Where a servo's flat lead leaves the case, something must seal it and keep the wall's edge off the insulation. The lead is three 1.4 mm wires side by side, touching, and passes 1.8 mm above the foot of a notch 6.6 mm wide and 3.6 high in a wall 2.8 mm thick; the notch is open at its foot, where a rubber seam gasket closes it. Outside, a frame leaves a space 10 mm wide and 3.5 deep. Expect tugs on the lead, splashes and some gear grease, and a need for 30,000 a year.

An open-footed notch lets the seal slide in from below, so I make a block with a flange on each side of the wall. The flanges are 1 mm thick and reach 1 mm past the notch at the sides and top, so a tug doesn't easily pull the block through. At 8.6 mm wide, the outer one fits the frame's space.

The body is 0.2 mm oversize at each side and at the top, and its foot is flat to sit on the gasket. The slot follows the three wires with 1.2 mm holes, which grip each 1.4 mm wire by 0.1 above and below; a plain slot would leave gaps between them.

NBR stands up to grease. The piece is compression moulded round a loose blade that forms the slot.

The part in build123d (millimetres):

```python
"""Grommet. Its origin is where the lead's middle wire passes the outside of the wall."""

from math import radians, tan
from build123d import *

DRAFT = 0.5
EDGE_R = 0.3
WALL = 1.6
LIP_PLAY = 0.1
LIP_T = 1.1
LIP_INSET = WALL + LIP_PLAY
WIRE_D = 1.4
GROMMET_W, GROMMET_H, GROMMET_FLANGE = 6.6, 3.6, 1  # its notch and its flanges
GROMMET_SQUEEZE, LEAD_GRIP = 0.2, 0.1  # a side: over the notch, and under each wire
ON_BASE = (Align.CENTER, Align.CENTER, Align.MIN)


def level(z):
    return Plane.XY.offset(z)


def drafted(height):
    """How far a wall leans in over that height."""
    return height * tan(radians(DRAFT))


def lead_slot():
    """It follows the ribbon's three wires and grips them."""
    with BuildSketch(Plane.XZ) as slot:
        Rectangle(2 * WIRE_D, WIRE_D / 2)
        with GridLocations(WIRE_D, 0, 3, 1):
            Circle(WIRE_D / 2 - LEAD_GRIP)
    return slot.sketch


wall = LIP_INSET + LIP_T + drafted(2 * GROMMET_H)
with BuildPart() as grommet:
    with Locations((0, -wall / 2, -GROMMET_H / 2)):
        Box(GROMMET_W + 2 * GROMMET_SQUEEZE, wall, GROMMET_H + GROMMET_SQUEEZE, align=ON_BASE)
    with BuildSketch(level(-GROMMET_H / 2)):
        with Locations((0, GROMMET_FLANGE / 2), (0, -wall - GROMMET_FLANGE / 2)):
            RectangleRounded(GROMMET_W + 2 * GROMMET_FLANGE, GROMMET_FLANGE, EDGE_R)
    extrude(amount=GROMMET_H + GROMMET_FLANGE)
    extrude(lead_slot(), 2 * wall, both=True, mode=Mode.SUBTRACT)

result = grommet.part
```
